- The middle of a robot's head, seen from front, top and back. It encloses the cameras and a small display, and carries the side covers.
- Datum: the head's centre; x backward, z up. All points below are (x, z) in mm.
- A cover closes each side, 48 mm from the middle plane, with M3 screws at (−79, 27), (14, 102), (75, 38) and (34, −90).
- An inner carrier bolts to the part 23 mm left of the middle, at (−74, −2), (−28, 90) and (54, 74).
- A face pane, 66 × 40 × 2 mm, looks 31° down at (−82, −53), with its back face 7 mm inside that point. A chin camera looks 48° down through the wall at (−49, −91).
- The head tilts about (55, −30), from 40° up to 30° down of the position given here, round a neck up to 55 mm wide that enters from below and behind.
- The head weighs 0.5 kg. Ten a year, indoors.

This is a light shell with many seats at odd angles, so I print it in PA12 with a 2.6 mm wall. The inner outline is the outer one scaled down, so the wall thins to about 2.2 mm under the chin, and to about 1.8 mm at the band's edges there; PA12 prints soundly from about 1 mm. It is a closed loop 96 mm wide, egg-shaped from the side, about 200 mm deep and 260 mm high. It swells by 7% toward the middle.

Webs 11 mm wide grow inward from the wall to each screw and hold M3 inserts: four at each edge for the covers, three for the carrier. The head hangs on the carrier's three, which at 0.5 kg is a small load.

The pane drops into a rebate from outside and is glued to a 2 mm ledge. A thicker frame behind keeps the wall whole round that slanted cut. The chin camera gets an 11 mm hole.

At the lower rear the loop is open over 64 mm, from 25 mm ahead of the tilt axis backward and up to 20 mm above it. The neck stands in that gap as the head nods.

CAD program (CadQuery, mm):

```python
"""Head band."""

import math
import cadquery as cq

INSERT_LENGTH = {3: 5, 4: 6}
PRINT_PLAY = 0.2  # a side, round whatever sits in a print
TILT_IN_HEAD = (55, 0, -30)
SMALL_LENGTH = 44
OUTPUT_PROUD = 1
WALL = 2.6
EGG = [(8, 118), (-40, 109), (-72, 83), (-91, 47), (-96, 10), (-88, -30), (-67, -63), (-37, -93), (-7, -116), (14, -126),
       (36, -113), (63, -80), (83, -45), (93, -5), (91, 35), (75, 77), (46, 107)]
EGG_HALF = (94, 122)
BAND_HALF = 48
BAND_ROWS = [(-BAND_HALF, 1), (-24, 1.053), (0, 1.07), (24, 1.053), (BAND_HALF, 1)]  # y, scale of the outline
PANEL_SCREWS = [(-79, 27), (14, 102), (75, 38), (34, -90)]
LUG = 11
LUG_DEPTH = 10
CARRIER_SCREWS = [(-74, -2), (-28, 90), (54, 74)]
NECK_HALF, NECK_AHEAD, NECK_ABOVE = 32, 25, 20
WINDOW_AT, WINDOW_DOWN = (-82, 0, -53), 31
WINDOW_WIDE, WINDOW_HIGH, WINDOW_R = 66, 40, 3
WINDOW_SUNK, WINDOW_LEDGE = 7, 2
WINDOW_FRAME, WINDOW_FRAME_DEPTH = 4, 9.5
CHIN_AT, CHIN_DOWN, CHIN_HOLE = (-49, 0, -91), 48, 11  # its camera's lens stands close behind the hole
CARRIER_Y = -SMALL_LENGTH / 2 - OUTPUT_PROUD
FAR = 300


def facing_down(origin, down):
    """A plane at the front whose z points out of the work, tilted down."""
    angle = math.radians(down)
    return cq.Plane(origin=origin, xDir=(0, -1, 0), normal=(-math.cos(angle), 0, -math.sin(angle)))


WINDOW_PLACE = facing_down(WINDOW_AT, WINDOW_DOWN)
CHIN_PLACE = facing_down(CHIN_AT, CHIN_DOWN)


def window_block(offset, wide, high, r, depth):
    outline = cq.Sketch().rect(wide, high).vertices().fillet(r)
    return cq.Workplane(WINDOW_PLACE).workplane(offset=offset).placeSketch(outline).extrude(depth)


def insert_holes(points, y, m, inward):
    """Holes from the plane at y; inward is the way they run along y."""
    depth = INSERT_LENGTH[m] + 2
    return cq.Workplane("XZ", origin=(0, y, 0)).pushPoints(points).circle((m + 1) / 2).extrude(-inward * depth)


def egg_section(y, scale, inset):
    kx, kz = (scale - inset / half for half in EGG_HALF)
    outline = cq.Edge.makeSpline([cq.Vector(x * kx, y, z * kz) for x, z in EGG], periodic=True)
    return cq.Wire.assembleEdges([outline])


def band_form(inset=0):
    """The band's outer body; the ones inside it run past its edges."""
    sections = [egg_section(y * (1 + inset / 100), scale, inset) for y, scale in BAND_ROWS]
    return cq.Workplane(obj=cq.Solid.makeLoft(sections))


mid_wall = band_form(WALL / 2)


def lugs(points, y0, y1):
    """Webs that reach from each screw outward to the band's wall."""
    slots = cq.Workplane("XZ", origin=(0, y1, 0))
    for x, z in points:
        k = 1 + 2 * LUG / math.hypot(x, z)
        slots = slots.pushPoints([(x * k, z * k)]).slot2D(5 * LUG, LUG, math.degrees(math.atan2(z, x)))
    return slots.extrude(y1 - y0).intersect(mid_wall)


frame = window_block(
    -WINDOW_FRAME_DEPTH,
    WINDOW_WIDE + 2 * WINDOW_FRAME,
    WINDOW_HIGH + 2 * WINDOW_FRAME,
    WINDOW_R + WINDOW_FRAME,
    2 * LUG,
).intersect(mid_wall)

pane = window_block(
    -WINDOW_SUNK, WINDOW_WIDE + 2 * PRINT_PLAY, WINDOW_HIGH + 2 * PRINT_PLAY, WINDOW_R + PRINT_PLAY, 2 * LUG
)
opening = window_block(
    -WINDOW_SUNK, WINDOW_WIDE - 2 * WINDOW_LEDGE, WINDOW_HIGH - 2 * WINDOW_LEDGE, WINDOW_R, -LUG
)
chin_hole = cq.Workplane(CHIN_PLACE).circle(CHIN_HOLE / 2).extrude(LUG, both=True)
neck_opening = (
    cq.Workplane("XY")
    .box(FAR + NECK_AHEAD, 2 * NECK_HALF, FAR + NECK_ABOVE, centered=False)
    .translate((-NECK_AHEAD, -NECK_HALF, -FAR))
    .translate(TILT_IN_HEAD)
)

result = (
    band_form()
    .cut(band_form(WALL))
    .union(frame)
    .union(lugs(PANEL_SCREWS, -BAND_HALF, LUG_DEPTH - BAND_HALF))
    .union(lugs(PANEL_SCREWS, BAND_HALF - LUG_DEPTH, BAND_HALF))
    .union(lugs(CARRIER_SCREWS, CARRIER_Y, CARRIER_Y + LUG_DEPTH))
    .cut(insert_holes(PANEL_SCREWS, -BAND_HALF, 3, 1))
    .cut(insert_holes(PANEL_SCREWS, BAND_HALF, 3, -1))
    .cut(insert_holes(CARRIER_SCREWS, CARRIER_Y, 3, 1))
    .cut(pane)
    .cut(opening)
    .cut(chin_hole)
    .cut(neck_opening)
)
```
